We need a panel across the rear of a pallet vehicle. It carries two emergency stop buttons and hides their wiring.

Datum: the vehicle's rear face is X 0, its middle Y 0 and the chassis top Z 0.

- The chassis is 1,450 mm wide. The panel is welded to three upright ribs, 12 mm thick, at Y -719, 0 and 719. They fill X 3 to 53 and reach up to Z 425. Their top corner at X 53 is rounded to a radius of 3.5 mm.
- A removable flat cover closes the rear at X 0 to 3, up to Z 424.
- The buttons stand upright at X 27, Y ±660, on a face at Z 428. Each needs a 22.5 mm hole and a 28 mm nut from below.
- A roller deck's seat begins at X 57.

The only load is a hand striking a button. The hall is dry, and people brush past the panel's edges. We build 20 a year.

One sheet can do both jobs, as wall and as button shelf. I laser-cut it from 3 mm S235 and fold it once into an L. The web stands at X 53 to 56 and the shelf runs back to X 0, over the cover's top edge. That leaves 1 mm to the deck's seat.

The fold stiffens the top edge, where the buttons are struck, and the ribs carry the web below. The rear stays open, so the button nuts can be reached once the cover is off.

The sheet is 1,450 mm long and ends flush with the chassis sides. The two 22.5 mm holes are the only ones. The open edges are broken by 0.4 mm for passing hands, and the panel is painted after welding.

The model, in OpenSCAD:

```openscad
// Rear wall. Z counts from the floor here, so the chassis top, the brief's Z 0, lies at 262.

$fn = 96;

SIDES = [-1, 1];
SKIN = 3;
BREAK = 0.4;  // cut edges that a hand meets are ground off by so much, at 45 degrees
HALF_WIDTH = 725;
CHASSIS_TOP = 262;
WALL_T = 56;
WALL_TOP = 690;
WALL_STOPS = [for (s = SIDES) [27, s * 660]];
PANEL_HOLE = 22.5;

bend_radius = SKIN;  // inside the bend
bend_x = WALL_T - SKIN - bend_radius;
bend_z = WALL_TOP - SKIN - bend_radius;
eps = 0.01;

// A box between two opposite corners.
module block(low, high) {
    translate(low) cube(high - low);
}

// The upright sheet, broken along its two ends.
module upright(edge) {
    hull() {
        block([WALL_T - SKIN, -HALF_WIDTH + edge, CHASSIS_TOP],
              [WALL_T, HALF_WIDTH - edge, bend_z + eps]);
        block([WALL_T - SKIN + edge, -HALF_WIDTH, CHASSIS_TOP + edge],
              [WALL_T - edge, HALF_WIDTH, bend_z + eps]);
    }
}

// The top flange, broken along its two ends and its free edge.
module flange(edge) {
    hull() {
        block([edge, -HALF_WIDTH + edge, WALL_TOP - SKIN],
              [bend_x + eps, HALF_WIDTH - edge, WALL_TOP]);
        block([edge, -HALF_WIDTH, WALL_TOP - SKIN + edge],
              [bend_x + eps, HALF_WIDTH, WALL_TOP - edge]);
        block([0, -HALF_WIDTH + edge, WALL_TOP - SKIN + edge],
              [bend_x + eps, HALF_WIDTH - edge, WALL_TOP - edge]);
    }
}

// The quarter turn between the upright and the flange.
module bend(edge) {
    translate([bend_x, 0, bend_z])
        rotate([90, 0, 0])
            rotate_extrude(angle = 90)
                translate([bend_radius + SKIN / 2, 0])
                    hull() {
                        square([SKIN, 2 * (HALF_WIDTH - edge)], center = true);
                        square([SKIN - 2 * edge, 2 * HALF_WIDTH], center = true);
                    }
}

module rear_wall(edge = BREAK) {
    difference() {
        union() {
            upright(edge);
            bend(edge);
            flange(edge);
        }
        for (p = WALL_STOPS)
            translate([p[0], p[1], WALL_TOP - SKIN - eps])
                cylinder(d = PANEL_HOLE, h = SKIN + 2 * eps);
    }
}

rear_wall();
```
